A runway sweeper throws stones, bolts and scrap up a ramp into lift-out bins. This part is a bin's floor, back and front. Two flat side plates, 306 mm long and 203 mm high, are welded to its ends, 224 mm apart inside. Heights count from the bin's underside: the ramp's lower edge ends 94 mm up, about 1 mm ahead of the front, and a lid closes the top at 203 mm. The bin must lift straight out past the ramp. It rests on two bars with 195 mm clear between them. If debris piles up on one side, a single bin may hold 20 kg. It is hosed out and often stays wet. We need 40 a year.

I fold the part from one laser-cut sheet of 1.5 mm 304: a trough with two bends and no seam along the floor. The back is 203 mm high, up to the lid. The front stops at 93 mm, 1 mm below the ramp's edge, so debris drops in over it and the bin still lifts out freely. Below that edge it holds about 6 litres.

The floor has to span 195 mm between the bars. I take all 20 kg on that span and ignore the help of the welded sides: 196 N x 195 mm / 8 on 84 mm³ gives 57 MPa. Thicker sheet would only make the bin heavier to lift. The inside bend radius equals the sheet's thickness, which leaves small corners that rinse clean.

The part in build123d (millimetres):

```python
"""Bin."""

from build123d import *

BIN = (227, 306, 203)
BIN_MOUTH = 93
BIN_T = 1.5
Z = Vector(0, 0, 1)


def span(size, middle=0):
    return middle - size / 2, middle + size / 2


def bent_section(plane, points, t, r=None):
    """Sheet of thickness t whose middle follows the points, with bends of inside radius r."""
    with BuildLine() as middle:
        FilletPolyline(*points, radius=(r or t) + t / 2)
    edges = middle.wire().order_edges()
    sides = []
    for shift in (t / 2, -t / 2):
        beside = lambda e, u: e @ u + Z.cross(e % u) * shift
        sides.append([Edge.make_line(beside(e, 0), beside(e, 1)) if e.geom_type == GeomType.LINE else Edge.make_three_point_arc(*(beside(e, u) for u in (0, 0.5, 1))) for e in edges])
    ends = [Edge.make_line(sides[0][k] @ u, sides[1][k] @ u) for k, u in ((0, 0), (-1, 1))]
    with BuildSketch(plane) as sketch:
        make_face([*sides[0], *sides[1], *ends])
    return sketch.sketch


# its back, its floor and the low front under its mouth; two sides are welded on
(w, l, h), floor = BIN, BIN_T / 2
back, front = span(l - BIN_T)
with BuildPart() as part:
    extrude(bent_section(Plane.YZ, [(back, h), (back, floor), (front, floor), (front, BIN_MOUTH)], BIN_T), w / 2 - BIN_T, both=True)

result = part.part
```
